A robot's link bolts to this output plate with six M4 screws on a 30 mm circle, and its outer face is z = 0. Three 5 mm hardened pins on a 14.25 mm radius pass through it into the link and carry 30 N m rated and 90 N m peak, while a 10 kg load on a 0.3 m link can tilt it with 29 N m. Behind it a bearing's inner ring, 40 mm bore, starts at z = 4.5 and must be clamped against the shoulder, at z = 14.5, of a steel hub whose front face is at z = 7.5; three M4 cap screws, also on the 30 mm circle and midway between the pins, pull the two together. A fixed cover with a 43.2 mm bore surrounds it from z = 1 inward. Yearly need: 1,000.

Three sets of holes share nearly one circle, so their angles come first: pins at 0°, clamping screws at 60°, link threads at 30° between them. That leaves 2 mm between a counterbore and the next thread, below their chamfers.

The plate is turned from 7075-T6 bar, then drilled, reamed and tapped in one set-up. It is 7.3 mm thick, which gives the link's M4 threads almost that full length in a strong alloy and keeps it 0.2 mm short of the hub. The screws therefore clamp the bearing's ring, and the flange never bottoms on the hub. The link's threads run right through, so its screws may enter 7 mm at most: past 7.5 mm they meet the hub and push the plate off the ring.

The 42.4 mm rim presses on the inner ring and clears the cover by 0.4 mm all round; a 39.96 mm spigot enters the bearing. Counterbores 4.3 mm deep sink the 4 mm heads and leave 3 mm under them. In tilt the worst screw sees 29 / (1.5 × 0.015) = 1.3 kN. A 15.5 mm recess, 6 mm deep, lightens the centre.

CAD program (build123d, mm):

```python
"""Flange."""

from math import hypot
from build123d import *

LEAD = 0.3  # lead-in chamfer
SEAT = 0.01  # light press of the plate on its pins
SLIP = 0.04  # play of a pilot
CLEAR = {2: 2.4, 3: 3.4, 4: 4.5}  # ISO 273 medium
MAIN_BEARING = (40, 52, 10)  # 3808-2RS, two rows of balls in angular contact: bore, outside, width
PLANETS = 3
MODULE = 0.5
SECOND_SUN_TEETH = 19
OUTPUT_PLANET_TEETH = 38
OUTPUT_ORBIT = MODULE * (SECOND_SUN_TEETH + OUTPUT_PLANET_TEETH) / 2  # radius of the three pins, which also carry the gearbox's planets behind the hub
OUTPUT_NEEDLES = (5, 8, 10)  # needle cage: pin, bore, planet's width
DOWEL_HOLE = OUTPUT_NEEDLES[0] - SEAT
FLANGE_D, FLANGE_EDGE = 42.4, 0.5
FLANGE_RIM, FLANGE_T = 4.5, 7.3
RECESS_D, RECESS_DEPTH = 15.5, 6
FLANGE_PCD, FLANGE_THREADS, FLANGE_THREAD = 30, 6, 4
FLANGE_BORE_D, FLANGE_BORE_DEPTH = 7.5, 4.3
FLANGE_OUTSIDE = [(FLANGE_D, 0, FLANGE_EDGE), (FLANGE_D, FLANGE_RIM), (MAIN_BEARING[0] - SLIP, FLANGE_RIM), (MAIN_BEARING[0] - SLIP, FLANGE_T, LEAD)]
FLANGE_RECESS = [(RECESS_D, 0, LEAD), (RECESS_D, RECESS_DEPTH), (0, RECESS_DEPTH)]


def chamfered(corners):
    """The (radius, z) points of a profile, with its chamfers cut."""
    points, out = [(c[0] / 2, c[1]) for c in corners], []
    for k, (corner, (r, z)) in enumerate(zip(corners, points)):
        if len(corner) < 3:
            out.append((r, z))
            continue
        for r1, z1 in (points[k - 1], points[(k + 1) % len(points)]):
            share = corner[2] / hypot(r1 - r, z1 - z)
            out.append((r + (r1 - r) * share, z + (z1 - z) * share))
    return out


def half_section(corners):
    """A closed profile in the XZ plane, to be revolved about Z."""
    with BuildSketch(Plane.XZ) as sketch:
        Polygon(*chamfered(corners), align=None)
    return sketch.sketch


def downward(z):
    """A plane at height z that looks down."""
    return Plane((0, 0, z), x_dir=(1, 0, 0), z_dir=(0, 0, -1))


with BuildPart() as flange:
    revolve(half_section([*FLANGE_OUTSIDE, (0, FLANGE_T), *FLANGE_RECESS[::-1]]), Axis.Z)
    with Locations(downward(0)):
        with PolarLocations(FLANGE_PCD / 2, FLANGE_THREADS, 180 / FLANGE_THREADS):
            CounterSinkHole(FLANGE_THREAD / 2, FLANGE_THREAD / 2 + LEAD, counter_sink_angle=90)
        with PolarLocations(OUTPUT_ORBIT, PLANETS):
            CounterSinkHole(DOWEL_HOLE / 2, DOWEL_HOLE / 2 + FLANGE_EDGE, counter_sink_angle=90)
        with PolarLocations(FLANGE_PCD / 2, PLANETS, 180 / PLANETS):
            CounterBoreHole(CLEAR[4] / 2, FLANGE_BORE_D / 2, FLANGE_BORE_DEPTH)
            CounterSinkHole(CLEAR[4] / 2, FLANGE_BORE_D / 2 + LEAD, counter_sink_angle=90)

result = flange.part
```
